- Job: back the two halves of a robot's base cover where they meet at the side, so that a foot or trolley can't push one half in past the other.
- Stands on a 4 mm steel plate with an M4 thread. All sizes run from that thread's axis and the plate's top.
- The seam lies 6 mm behind the axis and is 0.8 mm wide.
- The cover is 3 mm thick. Its lower edge is 26 mm above the plate, and its inner face runs about 19.5 to 21 mm from the axis, measured square to the wall and nearest at the part's top.
- The cover halves must slide on past the part without catching.
- Indoors, dry, out of sight.
- 600 a year.

The post has to stand behind both halves at once without touching them in normal use. A round one does this without being aligned when it is screwed down. At 36 mm across it spans the seam and stays about 1.5 to 3 mm inside the cover, so the halves slide past. The gap is least at the post's top, where a knock is caught after about 2 mm, before one 3 mm half is in past the other. Its height of 36 puts 10 mm of it behind the cover's lower edge.

It is a cup: a 3 mm wall on a 6 mm floor, open at the top so that the screw and its key go down the middle. An M4 × 10 through the floor leaves 4 mm of thread in the plate, its full thickness. The outer top edge is rounded by 2 mm, so a cover half rides over it.

I print it in PA12, which takes knocks without cracking. At 600 a year this simple shape doesn't repay a mould.

CAD program (CadQuery, mm):

```python
"""Seam post. Backs both halves of the base cover at their seam"""

import cadquery as cq

SEAM_POST_D = 36
SEAM_POST_H = 36

bore = (
    cq.Workplane("XY", origin=(0, 0, 6))
    .circle((SEAM_POST_D - 6) / 2)
    .extrude(SEAM_POST_H - 6)
    .faces("<Z")
    .edges()
    .fillet(2)
)

result = (
    cq.Workplane("XY")
    .circle(SEAM_POST_D / 2)
    .extrude(SEAM_POST_H)
    .faces(">Z")
    .edges()
    .fillet(2)
    .cut(bore)
    .faces("<Z")
    .workplane()
    .hole(4.8)
)
```
